- The front skin of a robot's steel body, below its lidar slot. It meets trolleys and door frames first.
- Datum: the middle of the front face, at the top of the floor plate.
- The side panels are of 1.5 mm steel sheet, DC01. Their outer faces are 360 mm apart, and their front edges end 20 mm behind the front face. The joints are to be flush.
- The slot's floor, 1.5 mm sheet, lies inside with its top 112 mm up and is joined all along this part. It can follow any corner shape.
- A depth camera looks out forwards. Its three lenses lie 39.5 mm up, at the middle and 28 mm to each side, 7 mm behind the front face. The outer ones need 45 degrees of free view outward.
- A tinted pane will be bonded behind the opening.
- Wiped with disinfectant. 1,000 a year.

Flush joints to steel sides suggest the same sheet: 1.5 mm DC01, which welds to them without a step and is coated with them afterwards.

The corners take the knocks, so they are as round as the space allows. A 20 mm outside radius uses the whole distance to the side panels' edges, and the sheet ends just where the curve becomes straight. The weld then lies on a flat face, where it is easy to grind. Both ends are rolled. Rolls leave the last stretch of a sheet flat, so the blank is about 30 mm longer at each end, and the surplus is cut off after rolling, where the curve ends. The part is 112 mm high, up to the top of the slot's floor.

One 80 x 32 mm window serves all three lenses. From an outer lens's centre to the window's end there are 12 mm at 7 mm depth, which gives about 60 degrees. The flat sheet round the window is left whole for the pane's bond. The cut edges are broken by 0.3 mm, for hands and for the coat.

The part in FreeCAD (millimetres):

```python
"""Lower nose. The origin is on the ground under the robot's middle, with the front toward -y; the brief's datum is at (0, -270, 110)."""

import math

import FreeCAD as App
import Part
from FreeCAD import Vector

SKIN = 1.52
EDGE_BREAK = 0.3  # brushed onto the cut edges of sheet and tube that are too large for the tumbler
SIDE_X, END_Y = 180, 270
UNDER_Z = 110
SLOT_Z0 = 222
NOSE_R = 20
NOSE_WINDOW = (80, 32)
NOSE_WINDOW_Z = 147

r = NOSE_R
bend_x, bend_y = SIDE_X - r, r - END_Y


def bend_point(side, radius, angle):
    """A point on the left (-1) or right (1) bend, at an angle from the side toward the front."""
    a = math.radians(angle)
    return Vector(side * (bend_x + radius * math.cos(a)), bend_y - radius * math.sin(a), UNDER_Z)


def bend(side, radius):
    return Part.Arc(*(bend_point(side, radius, angle) for angle in (0, 45, 90))).toShape()


def line(a, b):
    return Part.LineSegment(a, b).toShape()


def window(size, z, radius, depth=2 * SKIN):
    """The cutter for a window in the front, with rounded corners."""
    box = Part.makeBox(size[0], 2 * depth, size[1], Vector(-size[0] / 2, -END_Y - depth, z - size[1] / 2))
    return box.makeFillet(radius, [e for e in box.Edges if e.BoundBox.YLength > depth])


def break_edges(part, size, thickness=SKIN):
    """Chamfers the cut edges of a sheet piece on both faces."""
    # The lines where the bends run into the flat front are smooth
    smooth = lambda edge: abs(abs(edge.CenterOfMass.x) - bend_x) < 0.001
    kept = lambda edge: smooth(edge) or abs(edge.Length - thickness) < 0.001
    return part.makeChamfer(size, [edge for edge in part.Edges if not kept(edge)])


inner_r = r - SKIN
section = Part.Wire([
    bend(-1, r),
    line(bend_point(-1, r, 90), bend_point(1, r, 90)),
    bend(1, r),
    line(bend_point(1, r, 0), bend_point(1, inner_r, 0)),
    bend(1, inner_r),
    line(bend_point(1, inner_r, 90), bend_point(-1, inner_r, 90)),
    bend(-1, inner_r),
    line(bend_point(-1, inner_r, 0), bend_point(-1, r, 0)),
])
nose = Part.Face(section).extrude(Vector(0, 0, SLOT_Z0 - UNDER_Z))
nose = nose.cut(window(NOSE_WINDOW, NOSE_WINDOW_Z, 1))
nose = break_edges(nose, EDGE_BREAK)

result = nose
Part.show(result)
```
